This is the upper end of a submerged pool-vacuum motor, which also hangs the motor in its shell. Heights run from the joint with the motor tube, angles anticlockwise from above.

- Tube: 80 mm outside, spigot 75.95 x 8 mm with an O-ring 73 x 1.5 in a groove, which seals in the head; 3 mm timing dowel at radius 35.7, 55°.
- Bearing 24 x 6 at 52 to 58; 1.4 mm wave washer above; two 19 x 7 seals ending at 74. Shaft 10 mm. A V-ring runs on a face at 76; the propeller turns from 82.
- Brush plate: upper face at 50, two M3 screws, radius 31, 160° and 340°.
- Two M5 tie bolts, radius 31, 25° and 205°: flanges at 73, O-rings 5 x 1.5.
- Cable stem M20 x 1.5 at 0°, height 23, seated 60 from the axis.
- Shell: 4 mm slot at 180°, M5 screw 93 out, height 75.
- 156 N thrust, shared by stem and slot; 4 m of chlorinated water.
- 3,000 a year.

So many seats on one body suit a die casting in A380, with the few that must be true machined afterwards. Rim, register, bearing seat and seal seat are cut in one set-up, so the shaft runs central in its seals.

A flat 4 mm fin fills the shell's slot and is clamped by the screw. With half the thrust, 78 N at 93 mm, its taper keeps bending to about 2 MPa. Opposite, a round boss carries the stem's thread, with a relief at its mouth for the thread's run-out.

The rim swells to 81.5 mm, which leaves 2.75 mm of metal round the 76 mm register. The deck is 3.5 mm thick. Posts for the brush plate, bolt pads and a dowel rib all grow from the wall and widen toward the deck, so that the core draws out downward.

The top is recessed round the seal boss to save metal. The milled bolt seats run out through the rim, so the recess drains. A powder coat protects the outside, except the machined seats, which stay bare and get marine jointing compound at assembly.

The part in FreeCAD (millimetres):

```python
"""Motor head, propeller end up; in use it leans back about 15°. The joint with the motor tube is at z = 150, so a height in the brief is z - 150."""

import math
import FreeCAD as App
import Part
from FreeCAD import Vector

THROAT_SCREW_X, THROAT_SCREW_Z = 93, (148, 225)
PORT_Z = 173
M5_CLEAR = 5.5
MOTOR_D = 80
MOTOR_TOP = 230
TUBE_Z = (73, 150)
RING_D, RING_H = 81.5, 8
REGISTER_D = 76
REGISTER_L = 8
CAST_WALL, CAST_DRAFT, CORE_DRAFT, DECK_Z = 3.5, 2.5, 1.2, 223.5
BOLT_R = 31
BOLT_ANGLE = 25
BOLT_HOLE = 5.2
BOLT_POCKET = (8.4, 1.2)
BOLT_SEAT_W = 14
BOLT_SEAT_Z = 223
BOLT_PAD_Z = 214
BOLT_BOSS_D = 9
POLE_ANGLE = BOLT_ANGLE + 90  # the axis of the magnets and the brushes
DOWEL = (3, 8)
DOWEL_R = 35.7
DOWEL_BOSS_D = 6
DOWEL_STAND = 3.2
DOWEL_ANGLES = (POLE_ANGLE + 60, POLE_ANGLE - 60)  # in the nose (the motor's lower housing) and in the head; a tube that is put in upside down keeps its poles
DOWEL_HOLE, DOWEL_FACES = (DOWEL[0], DOWEL[1] - DOWEL_STAND), (TUBE_Z[0] - REGISTER_L - 1, TUBE_Z[1] + REGISTER_L + 1)
UPPER_BEARING = (12, 24, 6)
UPPER_BEARING_Z = 202
BEARING_WALL = 3
HEAD_BOSS_Z = 201
SEAL_D, SEAL_W, SEAL_FLOOR_Z, SEAL_BOSS_Z, SHAFT_HOLE = 19, 7, 224, 226, 12
WAVE_WASHER = (20, 23.6, 0.25, 1.4)  # bore, outside, sheet, working height
FIN_T, FIN = 4, ((36, 162), (100, 217), (100, 232), (36, 222))
STEM_BOSS_X = 60
STEM_BOSS_D = (31, 29)
STEM_RELIEF = (20.4, 2)
POST_D, POST_R, POST_TURN, POST_THREAD, POST_HOLE = 6.5, 31, 45, (3, 7.5), (2.5, 9.5)
PLATE_T = 2
PLATE_Z = 198
STEM_THREAD = (20, 1.5, 24)


def tan(degrees):
    return math.tan(math.radians(degrees))


def polar(r, angle, z):
    return Vector(r * math.cos(math.radians(angle)), r * math.sin(math.radians(angle)), z)


def profile(outline):
    """A face in the XZ plane through an outline of (x, z) corners; a third number rounds that corner."""
    points = [Vector(corner[0], 0, corner[1]) for corner in outline]
    path = []
    for i, (corner, point) in enumerate(zip(outline, points)):
        if len(corner) == 3:
            rounding = corner[2]
            back = (points[i - 1] - point).normalize()
            on = (points[(i + 1) % len(points)] - point).normalize()
            half = back.getAngle(on) / 2
            reach = rounding / math.tan(half)
            middle = point + (back + on).normalize() * (rounding / math.sin(half) - rounding)
            path.append([point + back * reach, middle, point + on * reach])
        else:
            path.append([point])
    edges = []
    for before, here in zip(path[-1:] + path[:-1], path):
        edges.append(Part.LineSegment(before[-1], here[0]).toShape())
        if len(here) == 3:
            edges.append(Part.Arc(*here).toShape())
    return Part.Face(Part.Wire(edges))


def turned(outline):
    """A round body about z through an outline of (radius, z) corners; a third number rounds that corner."""
    return profile(outline).revolve(Vector(0, 0, 0), Vector(0, 0, 1), 360)


def bolt_places(z=0):
    return [polar(BOLT_R, BOLT_ANGLE + turn, z) for turn in (0, 180)]


def post_places(z=0):
    return [polar(POST_R, POLE_ANGLE + POST_TURN + turn, z) for turn in (0, 180)]


def dowel_places():
    """The mouths of the dowel holes in the nose and in the head."""
    return [polar(DOWEL_R, angle, z) for z, angle in zip(DOWEL_FACES, DOWEL_ANGLES)]


def wall_bosses(places, d, depth, draft):
    """Bosses that are tied to the housing's wall and widen upwards over depth from their faces at places."""
    r, top = d / 2, d / 2 + depth * tan(draft)
    half = profile([(0, 0), (r, 0), (top, depth), (0, depth)])
    half.rotate(Vector(0, 0, 0), Vector(0, 0, 1), 90)
    nose = half.revolve(Vector(0, 0, 0), Vector(0, 0, 1), 180)
    section = profile([(-r, 0), (r, 0), (top, depth), (-top, depth)])
    section.rotate(Vector(0, 0, 0), Vector(0, 0, 1), 90)
    boss = nose.fuse(section.extrude(Vector(d, 0, 0))).removeSplitter()
    bosses = []
    for place in places:
        angle = math.degrees(math.atan2(place.y, place.x))
        placement = App.Placement(place, App.Rotation(Vector(0, 0, 1), angle))
        bosses.append(boss.transformed(placement.toMatrix()))
    return bosses


def motor_head_outside():
    """The upper housing with its fin and stem boss, solid."""
    r, z = MOTOR_D / 2, TUBE_Z[1]
    section = [(0, z), (RING_D / 2, z), (RING_D / 2, z + RING_H), (r, z + RING_H + 1), (r, MOTOR_TOP - 1.5), (r - 1.5, MOTOR_TOP), (0, MOTOR_TOP), (0, z)]
    body = Part.Face(Part.makePolygon([Vector(0, y, z) for y, z in section])).revolve(Vector(0, 0, 0), Vector(0, 0, 1), 360)
    fin = profile([(-x, z, 2) if x > r else (-x, z) for x, z in FIN[::-1]])
    fin.translate(Vector(0, -FIN_T / 2, 0))
    fin = fin.extrude(Vector(0, FIN_T, 0))
    fin = fin.cut(Part.makeCylinder(M5_CLEAR / 2, FIN_T + 2, Vector(-THROAT_SCREW_X, -FIN_T / 2 - 1, THROAT_SCREW_Z[1]), Vector(0, 1, 0)))
    stem_boss = Part.makeCone(STEM_BOSS_D[0] / 2, STEM_BOSS_D[1] / 2, STEM_BOSS_X - 30, Vector(30, 0, PORT_Z), Vector(1, 0, 0))
    return body.fuse(fin).fuse(stem_boss).removeSplitter()


def motor_head_room():
    """The upper housing's inside with its bearing boss, brush-plate posts, bolt pads and dowel rib."""
    z, deck, r, bore = TUBE_Z[1], DECK_Z - CAST_WALL, REGISTER_D / 2, UPPER_BEARING[1] / 2
    step, lip, seat, boss = UPPER_BEARING_Z + UPPER_BEARING[2] + WAVE_WASHER[3], SEAL_FLOOR_Z, z + REGISTER_L + 0.5, bore + BEARING_WALL
    wall = [(r - 0.7, seat), (r - 2, deck, 1.5), (boss + 0.6, deck, 1.5), (boss, HEAD_BOSS_Z)]
    mouth = [(0, z), (r + 0.6, z), (r, z + 0.6), (r, seat)]
    seats = [(bore + 0.4, HEAD_BOSS_Z), (bore, HEAD_BOSS_Z + 0.4), (bore, step), (SEAL_D / 2 + 0.3, step), (SEAL_D / 2, step + 0.3), (SEAL_D / 2, lip), (0, lip)]
    room = turned(mouth + wall + seats)
    for places, d in ((post_places(PLATE_Z + PLATE_T), POST_D), (bolt_places(BOLT_PAD_Z), BOLT_BOSS_D), (dowel_places()[1:], DOWEL_BOSS_D)):
        for boss in wall_bosses(places, d, DECK_Z - places[0].z, CORE_DRAFT):
            room = room.cut(boss)
    return room


def motor_head_tray():
    """The recess on top, round the seals' boss."""
    inner, outer, lean = SEAL_D / 2 + CAST_WALL, MOTOR_D / 2 - CAST_WALL, (MOTOR_TOP - DECK_Z) * tan(CAST_DRAFT)
    return turned([(0, SEAL_BOSS_Z), (inner, SEAL_BOSS_Z), (inner + lean, DECK_Z, 1.5), (outer - lean, DECK_Z, 0.5), (outer, MOTOR_TOP), (0, MOTOR_TOP)])


part = motor_head_outside().cut(motor_head_room()).cut(motor_head_tray())
part = part.cut(Part.makeCylinder(SHAFT_HOLE / 2, SEAL_W, Vector(0, 0, SEAL_BOSS_Z - SEAL_W)))
# the through-bolts' seats run out through the rim, and drain the recess
for seat in wall_bosses(bolt_places(BOLT_SEAT_Z), BOLT_SEAT_W, MOTOR_TOP - BOLT_SEAT_Z, 0):
    part = part.cut(seat)
for place in bolt_places(BOLT_PAD_Z):
    part = part.cut(Part.makeCylinder(BOLT_HOLE / 2, BOLT_SEAT_Z - BOLT_PAD_Z, place))
for place in bolt_places(BOLT_SEAT_Z - BOLT_POCKET[1]):
    part = part.cut(Part.makeCylinder(BOLT_POCKET[0] / 2, BOLT_POCKET[1], place))
for places, (d, depth) in ((post_places(PLATE_Z + PLATE_T), POST_THREAD), (post_places(PLATE_Z + PLATE_T), POST_HOLE), (dowel_places()[1:], DOWEL_HOLE)):
    for place in places:
        part = part.cut(Part.makeCylinder(d / 2, depth, place))
part = part.cut(Part.makeCylinder(STEM_THREAD[0] / 2, STEM_BOSS_X - 30, Vector(30, 0, PORT_Z), Vector(1, 0, 0)))
part = part.cut(Part.makeCylinder(STEM_RELIEF[0] / 2, STEM_RELIEF[1], Vector(STEM_BOSS_X - STEM_RELIEF[1], 0, PORT_Z), Vector(1, 0, 0)))

result = part.removeSplitter()
Part.show(result)
```
